Hire staff change the battery of a worn lifting aid by hand, often in the rain. The dock receives the battery on top of the drive housing. Datum: centre of the dock's floor, x to the wearer's right, y forward, z up.

- Battery foot: 99.4 × 33.4 mm, 20.5 mm high, with the corner at +x, +y cut off by 8.8 mm. It has catches front and rear, 16.5 mm up. The pack weighs about 0.5 kg.
- It must enter one way only, find its plug unaided, hold when the wearer bends, and pull out by hand.
- Plug body: 5.2 × 10.2 mm, at x = -36, top at z = 7. Round it the battery has a bore of 17.3 mm, 7.2 mm deep, to be sealed with a 14 × 2 O-ring.
- Housing top: 1.5 mm below the datum at y = -20, falling 1° forward, with holes of 16 mm at x = -36 and 4 mm at x = 36.
- The pouch leaves an opening of 105 × 39 mm.
- 200 a year.

Latches, a seal groove and a sloping underside in one piece would need a mould with several slides. At 200 a year I print it in PA12 powder, then seal and paint it.

The walls are 2 mm thick and leave 0.3 mm of play round the battery's foot. One filled corner stops it going in backwards, and a 1.2 mm chamfer leads it in.

Slits 1 mm wide free a 22 mm tongue in each long wall. Each tongue has a 0.8 mm barb, sloped 30° for entry and 45° below, so a firm pull releases it and the slope presses the battery down. With the battery hard to one side, a tongue bends 0.8 mm over 13.5 mm: 1.5 × 2 × 0.8 / 13.5² = 1.3% strain, which nylon bears repeatedly. The slits also drain the dock down to 3 mm, below the plug's top.

The plug is potted in a round boss. Its groove leaves the O-ring 1.65 mm, a squeeze of 17.5%. Two pegs underneath, 15.7 and 3.7 mm, locate the dock for bonding.

The model, in build123d:

```python
"""Battery dock. Bonded on the housing's top. It guides the battery onto the plug, which is potted in its boss, and latches it."""

import math
from build123d import *

WALL = 2
DRAFT = 1
BOND_GAP = 0.15
NECK_TOP = (-6, 85)
DOCK_X = 14
DOCK_W = 104
DOCK_D = 38
DOCK_H = 20
DOCK_KEY = 9
DOCK_LEAD_IN = 1.2
DOCK_FLOOR, DOCK_PEGS = 1.5, ((-36, 16), (36, 4))  # place and diameter of the two holes that locate it; the battery's leads pass the first
LATCH_W, LATCH_ROOT, LATCH_AT, LATCH_BARB = 22, 3, 16.5, 0.8
PLUG_X = DOCK_PEGS[0][0]
PLUG_W = 10.2
PLUG_T = 5.2
PLUG_BOSS = (8.4, 7)
PLUG_GROOVE = (7, 2.3, 5)
X = Vector(1, 0, 0)
SIDES = (-1, 1)  # left, right
CUT = Mode.SUBTRACT
ON_BASE = (Align.CENTER, Align.CENTER, Align.MIN)


def outline(corners):
    """A face through corners (x, y, radius)."""
    twice_area = sum(a[0] * b[1] - a[1] * b[0] for a, b in zip(corners, corners[1:] + corners[:1]))
    face = Face(Wire.make_polygon([c[:2] for c in corners][::1 if twice_area > 0 else -1]))
    for x, y, r in corners:
        if r:
            face = face.fillet_2d(r, [face.vertices().sort_by_distance((x, y, 0))[0]])
    return face


def rounded(length, width, radius, at=(0, 0)):
    return outline([(at[0] + x * length / 2, at[1] + y * width / 2, radius) for x, y in ((-1, -1), (1, -1), (1, 1), (-1, 1))])


def chamfered(profile):
    """A turned profile (r, z) with its corners (r, z, chamfer) broken."""
    points = []
    for before, corner, after in zip(profile[-1:] + profile, profile, profile[1:] + profile[:1]):
        at = Vector(corner[:2])
        points += [at + (Vector(p[:2]) - at).normalized() * corner[2] for p in (before, after)] if len(corner) > 2 else [at]
    return [(p.X, p.Y) for p in points]


def section(profile):
    """The half section of a round piece about Z."""
    return Face(Wire.make_polygon([(r, 0, z) for r, z in chamfered(profile)]))


def keyed(inset):
    """The inside of the dock, with one corner filled so that the battery enters one way only."""
    a, b, key = DOCK_W / 2 - WALL - inset, DOCK_D / 2 - WALL - inset, DOCK_KEY - 0.6 * inset
    return outline([(-a, -b, 2), (a, -b, 2), (a, b - key, 2), (a - key, b, 2), (-a, b, 2)])


def barbs(length):
    """One on each latch: 30 degrees going in, and 45 degrees that press the battery down."""
    wall, rise = DOCK_D / 2 - WALL, LATCH_BARB / math.tan(math.radians(30))
    corners = [(wall, LATCH_AT - LATCH_BARB), (wall - LATCH_BARB, LATCH_AT), (wall - LATCH_BARB, LATCH_AT + 0.5), (wall, LATCH_AT + 0.5 + rise)]
    return [Solid.extrude(Plane.YZ.offset(-length / 2) * outline([(side * y, z, 0) for y, z in corners]), X * length) for side in SIDES]


def turned_piece(profile):
    with BuildPart() as piece:
        revolve(section(profile), Axis.Z)
    return piece.part


(boss_r, boss_h), (root, low, high) = PLUG_BOSS, PLUG_GROOVE
roof = Plane((0, NECK_TOP[0] - DOCK_X, -DOCK_FLOOR)).location * Rot(-DRAFT, 0, 0)
with BuildPart() as dock:
    extrude(Pos(0, 0, -2 * DOCK_FLOOR) * rounded(DOCK_W, DOCK_D, 4), DOCK_H + 2 * DOCK_FLOOR)
    split(bisect_by=Plane(roof))
    extrude(keyed(0), DOCK_H, mode=CUT)
    chamfer(dock.faces().sort_by(Axis.Z)[-1].inner_wires()[0].edges(), DOCK_LEAD_IN)
    add(barbs(LATCH_W))
    with Locations([(side * (LATCH_W + 1) / 2, 0, LATCH_ROOT) for side in SIDES]):  # slits that free the latches and drain the dock
        Box(1, 2 * DOCK_D, DOCK_H, align=ON_BASE, mode=CUT)
    for x, d in DOCK_PEGS:
        with Locations((x, 0, -DOCK_FLOOR - WALL)):
            Cylinder(d / 2 - BOND_GAP, DOCK_FLOOR + WALL, align=ON_BASE)
    with Locations((PLUG_X, 0)):
        add(turned_piece([(0, 0), (boss_r, 0), (boss_r, low), (root, low), (root, high), (boss_r, high), (boss_r, boss_h, 0.6), (0, boss_h)]))
        Box(PLUG_T + 0.3, PLUG_W + 0.3, 2 * boss_h, mode=CUT)

result = dock.part
```
